Design the floor of a bench-top refrigerated bath. The datum is the centre of its underside: x to the right seen from the rear, y forward, z up, in mm.
- Rubber feet, M4 from below: (±82, ±176).
- Casing lips underneath, M4 from below: (±90, 0), (±90, ±130), (±45, ±184.5). Lifting the bath pushes them up against the floor.
- Four uprights against the outside at x = ±99.1, M4 studs at y = ±106 and ±136, z = 10.
- Compressor, M6: (±62, −140), (±62, 30).
- Condenser, M4: (±77, 130), (±77, 147).
- M4 points for drier (70, 68), earth (−19, −180) and cable clips (24, −177), (−62, −177), (−73, 54).

The casing leaves 390.2 front to back. A full bath weighs 300 N. Cold pipes above may drip. We build 1,500 a year.

Screws arrive from below, from above and from the sides, so I make the floor a tray with four upturned rims. It is laser-cut and folded from 1.5 mm galvanised sheet: no press tool to pay for, and the zinc stands the drips.

The 15 mm rims give the uprights a vertical face and leave 2.75 mm of metal above their 4.5 mm holes. They also stiffen the floor. With 300 N spread over the 352 mm between feet, a flat sheet would sag 5 × 300 × 352³ / (384 × 210,000 × 56) = 14 mm. The rims raise the second moment from 56 to about 2,700 mm⁴, and the sag falls to about 0.3 mm.

The tray measures 198.2 × 389.8 mm, which leaves 0.2 mm at each end. The rims stop 3 mm short of the corners, so the folds never meet.

The floor's holes suit pressed-in nuts, studs and a standoff, so every joint is tightened from one side.

CAD program (CadQuery, mm):

```python
"""Base pan."""

import cadquery as cq

FOOT_H = 12
FEET = [(x, y) for x in (-82, 82) for y in (-176, 176)]
CASE_X = 103.3
CASE_Y = 197.5
CASE_T = 1.2
LIP_SCREWS = [(-90, y) for y in (-130, 0, 130)] + [(x, -184.5) for x in (-45, 45)]  # of one half
UPRIGHT_T = 3
UPRIGHT_SPAN = 30
UPRIGHT_Z = 10
BASE_X, BASE_Y, BASE_RIM, BASE_T = CASE_X - CASE_T - UPRIGHT_T, CASE_Y - 2 * CASE_T - 0.2, 15, 1.5
CLINCH_M4 = 5.4
STANDOFF_M4 = 7.1
CLEAR_M4 = 4.5
DECK_SCREW_Y = 121
UPRIGHT_STUDS = [(s * UPRIGHT_SPAN / 2, FOOT_H + UPRIGHT_Z) for s in (-1, 1)]
SHROUD_Y = 115
SHROUD_FEET = [(x, y) for x in (-77, 77) for y in (15, 32)]
POT_Y = -55
MOUNTS = [(x, y) for x in (-62, 62) for y in (-85, 85)]
SIDE_RUN = 87
DRIER_L = 66
DRIER_Y = 35
DRIER_TIE_REACH = 17
DRIER_POST = (SIDE_RUN - DRIER_TIE_REACH, DRIER_Y + DRIER_L / 2)
BASE_EARTH = (-19, -180)
BASE_CLIPS = {(24, -177): 90, (-62, -177): 90, (-73, 54): 180}  # stud, and the way to the lead
SIDES = (-1, 1)


def moved(spots, x=0, y=0):
    return [(u + x, v + y) for u, v in spots]


def folded(plane, t, half, rim, run):
    """Channel of bent sheet, run to each side of the plane; the inner radius is t."""
    return (
        cq.Workplane(plane)
        .moveTo(-half, rim)
        .lineTo(-half, 2 * t)
        .tangentArcPoint((-half + 2 * t, 0), relative=False)
        .lineTo(half - 2 * t, 0)
        .tangentArcPoint((half, 2 * t), relative=False)
        .lineTo(half, rim)
        .lineTo(half - t, rim)
        .lineTo(half - t, 2 * t)
        .tangentArcPoint((half - 2 * t, t), relative=False)
        .lineTo(-half + 2 * t, t)
        .tangentArcPoint((-half + t, 2 * t), relative=False)
        .lineTo(-half + t, rim)
        .close()
        .extrude(run, both=True)
    )


BASE_SCREWS = LIP_SCREWS + [(-x, -y) for x, y in LIP_SCREWS]

top = cq.Workplane("XY", origin=(0, 0, BASE_T))
side = cq.Workplane("YZ", origin=(BASE_X, 0, 0))

pan = folded("XZ", BASE_T, BASE_X, BASE_RIM, BASE_Y - 2 * BASE_T).union(
    folded("YZ", BASE_T, BASE_Y, BASE_RIM, BASE_X - 2 * BASE_T)
)
pan = (
    pan.copyWorkplane(top)
    .pushPoints(FEET + BASE_SCREWS)
    .hole(CLINCH_M4, BASE_T)
    .pushPoints([DRIER_POST])
    .hole(STANDOFF_M4, BASE_T)
    .pushPoints(moved(MOUNTS, y=POT_Y))
    .hole(6, BASE_T)
    .pushPoints(moved(SHROUD_FEET, y=SHROUD_Y) + [BASE_EARTH, *BASE_CLIPS])
    .hole(4, BASE_T)
    .copyWorkplane(side)
    .pushPoints([spot for s in SIDES for spot in moved(UPRIGHT_STUDS, s * DECK_SCREW_Y, -FOOT_H)])
    .hole(CLEAR_M4, 2 * BASE_X)
)

result = pan
```
